Eight of these guide a magnet of about 6 t as four carriages lift it along upright hardened rods, 50 mm in diameter, over 1,240 at 4 mm/s. Each sits in a carriage's bore of 62, which is 240 long in an iron boss 100 across, and it also ends the downward stroke by landing on a collar of the rod, 60 across, whose top then stands 90 above the carriage's underside. The magnet hangs 232 to one side of the jack, so at worst a bush takes a tilting moment of 1.7 kN m (6,000 / 4 × 9.81 × 0.232 / 2); on the stop it takes an eighth of the weight, 7.4 kN, but up to 32 kN if an end switch fails and the jacks, whose nuts are screwed to the carriages, press down with the drive's peak of 200 kN as well ((200 + 59) / 8). 240 are needed a year.

A slow, heavily loaded slide on hardened rods suits a plain bush of tin bronze. It is turned and bored from cast tube in one chucking, so bore and outside run true to each other.

The length is 150, which leaves the lower 90 of the carriage's bore free for the rod's collar. Over that length the tilting moment gives an edge pressure of 6 × 1.7 × 10⁶ / (150² × 50) = 9 MPa. Half the length would make it 36.

The outside is 62.06, a press fit of 0.06. I estimate that it holds about 50 kN, over the 32 kN that push the bush upward if the drive runs on against the stop. Bore and outside must be held so that the fit never falls below 0.04, but that leaves only about 33 kN, and friction is too uncertain for so thin a margin. So the bush must be pressed in with retaining compound: over the joint's 29,200 mm² (π × 62 × 150), a shear strength of even 5 MPa holds 146 kN. Pressing closes the bore of 50.25 by about 0.05, so some 0.2 of play remains on the rod. Eight rods are never quite parallel, and a close fit would jam. Both ends taper by 0.5 over 1.2, to start the bush straight.

The part in CadQuery (millimetres):

```python
"""Magnet guide bush."""

import cadquery as cq

ROD_D = 50
GUIDE_BUSH_L = 150

outer = 62.06
inner = ROD_D + 0.25
length = GUIDE_BUSH_L

result = (
    cq.Workplane("XZ")
    .polyline(
        [
            (inner / 2, 0),
            (outer / 2 - 0.5, 0),
            (outer / 2, 1.2),
            (outer / 2, length - 1.2),
            (outer / 2 - 0.5, length),
            (inner / 2, length),
        ]
    )
    .close()
    .revolve(360, (0, 0, 0), (0, 1, 0))
)
```
